A floating electrical socket must stay in its recess when a drone's arm unit is pulled off, which takes about 100 N. With the recess's middle as datum, the socket's flange is 53 × 12.5 mm and can shift 1.25 mm every way. A plug's 40 × 9.5 mm shell and two 2.8 mm guide pins, 47.04 mm apart on the long axis, have to reach it wherever it has shifted. The plastic housing round the recess offers two 2.5 mm pegs at (0, ±10.5) and pilot holes for 2.2 mm tapping screws at (±22, ±10.5), on a pad 59 × 30 mm. About 4 mm is free above the pad once the plug is in. Supply 300 a year.

A flat retainer with an odd window is a laser job. I cut it from 1.52 mm 6061 sheet and tumble the edges. It is 58 × 27 mm, and with the screw heads on top it stays within the 4 mm.

The window is 42.9 × 12.4 mm, which leaves the plug's shell about 1.45 mm a side, more than the socket's float. A slot 5.3 mm wide across the same middle passes the guide pins with 1.25 mm a side.

The window is almost as high as the flange, so the long edges alone wouldn't hold a socket that has shifted. Beyond the window's ends only the narrow slot is open, and there the flange's four corners stay under metal even at full float.

Holes of 2.8 mm drop over the pegs, which take side load. Four 2.4 mm holes pass the screws, each with 25 N of the pull.

CAD program (CadQuery, mm):

```python
"""Socket plate. Keeps a socket in its recess when the arm unit is drawn off; the plug's shell passes through it."""

import cadquery as cq


def corners(x, y):
    return [(x, y), (-x, y), (-x, -y), (x, -y)]


CLEAR = {2.2: 2.4, 2.5: 2.7, 3: 3.4, 4: 4.5, 5: 5.5}
PLATE_T = 1.52
DSUB_SCREWS = 47.04
DSUB_NOSE = (38.4, 7.9, 6.2)
DSUB_R = 2.5
FLOAT = 1.25
SOCKET_PLATE, SOCKET_PLATE_ROW, PEG_D = (58, 27), 10.5, 2.5
SOCKET_PLATE_SCREWS, SOCKET_PEGS = corners(22, SOCKET_PLATE_ROW), [(0, side * SOCKET_PLATE_ROW) for side in (-1, 1)]
GUIDE_D = 2.8


def socket_window(size, play):
    """An opening with so much play round a connector's body or shell, and round its two guide pins."""
    pin = GUIDE_D + 2 * max(play, 0.3)
    body = (
        cq.Workplane("XY")
        .rect(size[0] + 2 * play, size[1] + 2 * play)
        .extrude(PLATE_T)
        .edges("|Z")
        .fillet(DSUB_R + play)
    )
    pins = cq.Workplane("XY").slot2D(DSUB_SCREWS + pin, pin).extrude(PLATE_T)
    return body.union(pins)


window = socket_window([size + 2 for size in DSUB_NOSE[:2]], FLOAT)
plate = (
    cq.Workplane("XY")
    .rect(*SOCKET_PLATE)
    .extrude(PLATE_T)
    .edges("|Z")
    .fillet(2)
)
for d, points in ((CLEAR[2.2], SOCKET_PLATE_SCREWS), (PEG_D + 0.3, SOCKET_PEGS)):
    plate = plate.faces(">Z").workplane(origin=(0, 0, PLATE_T)).pushPoints(points).hole(d)

result = plate.cut(window)
```
